Please design the top cover of a busbar trunking housing. It bridges two aluminium channels, forms part of the earth path with them and carries 900 N on any 128 mm square.

Measured from the housing's middle, the channels run to ±245 mm. Their flat seats lie 10 to 31 mm either side of centre. The outer 3.5 mm of each is a rebate, with a sponge strip 1 mm proud to press level. M6 square nuts slide along slots at ±17.5 mm.

Lugs tapped M5 touch the underside at ±220 mm along and ±39 mm across, for joint covers screwed on from above. The joint's side plates are 72 mm high, centred 51 mm below the seats, with outer faces at ±64 mm, flush with our sides.

Air must reach the channels from the side, and so must a spanner for M6 bolts 21.5 mm below the seats. Yearly need: 4,000. IP54.

A folded sheet does this job: 2 mm 5052, cut flat and bent at an inside radius of 2 mm. The cover lies on both channels along its full 490 mm, so only its sides overhang. With 900 N spread over a 128 mm square, or 0.055 MPa, the 36.5 mm beyond the solid seat sees 6 × 0.055 × 36.5²/2/2² = 55 MPa. The sheet yields at about 190; to be tested.

The width of 128 mm brings the sides flush with the side plates. The lips are 15 mm deep and stiffen the free edges. They end 2 mm above the side plates and clear of the M6 heads, which leaves the channels open to air.

Three pairs of 6.6 mm holes, 168 mm apart, take the bolts that press the sponge level. Four 6 x 11 mm slots lie over the lugs, with their length across the cover. Its anodising leaves the seats bare, as they carry earth.

CAD program (CadQuery, mm):

```python
"""Cover. The outer face lies at z = 0, and the long edges are turned down."""

import cadquery as cq

HOUSING_L, HOUSING_W = 490, 128
COVER_T, COVER_BEND_R = 2, 2
COVER_LIP, LIP_CORNER = 15, 3  # the lips end above the side plates and the M6 bolts in the channels; their corners are clipped
COVER_BOLT_PITCH, COVER_BOLT_Y = 168, 17.5
COVER_BOLT_XS = (-COVER_BOLT_PITCH, 0, COVER_BOLT_PITCH)
SLOT_FROM_END, SLOT_Y, SLOT_L, SLOT_W = 25, 39, 11, 6  # for the M5 bolts of the joint covers
SLOT_X = HOUSING_L / 2 - SLOT_FROM_END
M6_HOLE = 6.6

inside = (
    cq.Workplane("XY", origin=(0, 0, -COVER_LIP))
    .box(HOUSING_L, HOUSING_W - 2 * COVER_T, COVER_LIP - COVER_T, centered=(True, True, False))
    .edges("|X and >Z")
    .fillet(COVER_BEND_R)
)

result = (
    cq.Workplane("XY", origin=(0, 0, -COVER_LIP))
    .box(HOUSING_L, HOUSING_W, COVER_LIP, centered=(True, True, False))
    .edges("|X and >Z")
    .fillet(COVER_BEND_R + COVER_T)
    .cut(inside)
    .faces(">Z")
    .workplane(origin=(0, 0, 0))
    .pushPoints([(x, y) for x in COVER_BOLT_XS for y in (-COVER_BOLT_Y, COVER_BOLT_Y)])
    .hole(M6_HOLE)
    .rarray(2 * SLOT_X, 2 * SLOT_Y, 2, 2)
    .slot2D(SLOT_L, SLOT_W, 90)
    .cutBlind(-COVER_T)
    .faces("<Z")
    .edges("|Y")
    .chamfer(LIP_CORNER)
)
```
